Route the pipe that takes 150 l/min of cooled oil from a cooler to a mixing valve, at up to 15 bar.

Origin: the centre of the cooler elbow's weld face, which looks along +y; z is up. The valve's weld face looks up, at x -218, y 1130, z -195. Both ends are 60.3 mm outside with a 3.9 mm wall.

Keep clear of:
- a hot gas elbow in the plane y 220, whose outer side is an arc of 236 mm radius about x -101, z 252;
- a terminal box with conduits below it, x -207 to -117, y 315 to 545;
- a cable tray bracket at y 880, left of x -202, whose underside is at z 40.

Joints are permanent. 60 a year.

The gas elbow and the tray bracket hang above the route, so the pipe stays level at z 0 until it is over the valve. It first runs straight to y 580, past the gas elbow and the terminal box. Then it crosses 218 mm sideways over 250 mm of length, runs on to y 1130 and turns down.

That takes three bends in one length of seamless P355 pipe, 60.3 × 3.9 mm, with a weld only at each end. All bends have the same 90 mm centreline radius, so one bending tool does them cold. Before the valve, 105 mm stays straight.

The tightest place is under the gas elbow. From the arc's centre to the pipe's is 271 mm; less 236 and 30 mm, about 5 mm remains. Under the tray bracket it is 10 mm. Both gaps must be checked before welding.

Oil flows at 1.2 m/s.

CAD program (build123d, mm):

```python
"""Cool oil pipe."""

from collections import namedtuple
from build123d import *

ORIGIN = Vector(0, 0, 0)
CUT = Mode.SUBTRACT
Size = namedtuple("Size", "d wall reach band grip pitch", defaults=(0, 0, 0, 0))
DN50 = Size(60.3, 3.9, 64)
COOLER = Vector(677, 0, 723)
COOLER_OUTLET_Y = 440
COOL_OIL_Z = 1020
PUMP = Vector(0, 0, 505)
MIXER, MIXER_REACH = Vector(COOLER.X - (COOLER.Z - PUMP.Z), 1700, 740), 85


def bore_of(size):
    return size.d - 2 * size.wall


class Route(namedtuple("Route", "size points radius")):
    @property
    def start(self):
        return self.points[0]


def route(size, *points, trim=(0, 0), radius=None, frame=ORIGIN):
    """A run through its corners, shortened at each end by what its fittings take up."""
    p = [frame + q for q in points]
    first, last = p[0] + (p[1] - p[0]).normalized() * trim[0], p[-1] + (p[-2] - p[-1]).normalized() * trim[1]
    return Route(size, [first, *p[1:-1], last], radius or round(2 * size.d))


OIL_BEND = 90
COOL_RUN = route(DN50, (COOLER.X, COOLER_OUTLET_Y + 130, COOL_OIL_Z), (COOLER.X, 1150, COOL_OIL_Z), (MIXER.X, 1400, COOL_OIL_Z), (MIXER.X, MIXER.Y, COOL_OIL_Z), MIXER,
                 trim=(0, MIXER_REACH), radius=OIL_BEND)
line = COOL_RUN

points = [Vector(p) - line.start for p in line.points]
with BuildPart() as part:
    with BuildLine() as path:
        FilletPolyline(*points, radius=line.radius) if len(points) > 2 else Line(*points)
    with BuildSketch(Plane(ORIGIN, z_dir=points[1])):
        Circle(line.size.d / 2)
        if line.size.wall:
            Circle(bore_of(line.size) / 2, mode=CUT)
    sweep(path=path.wire())

result = part.part
```
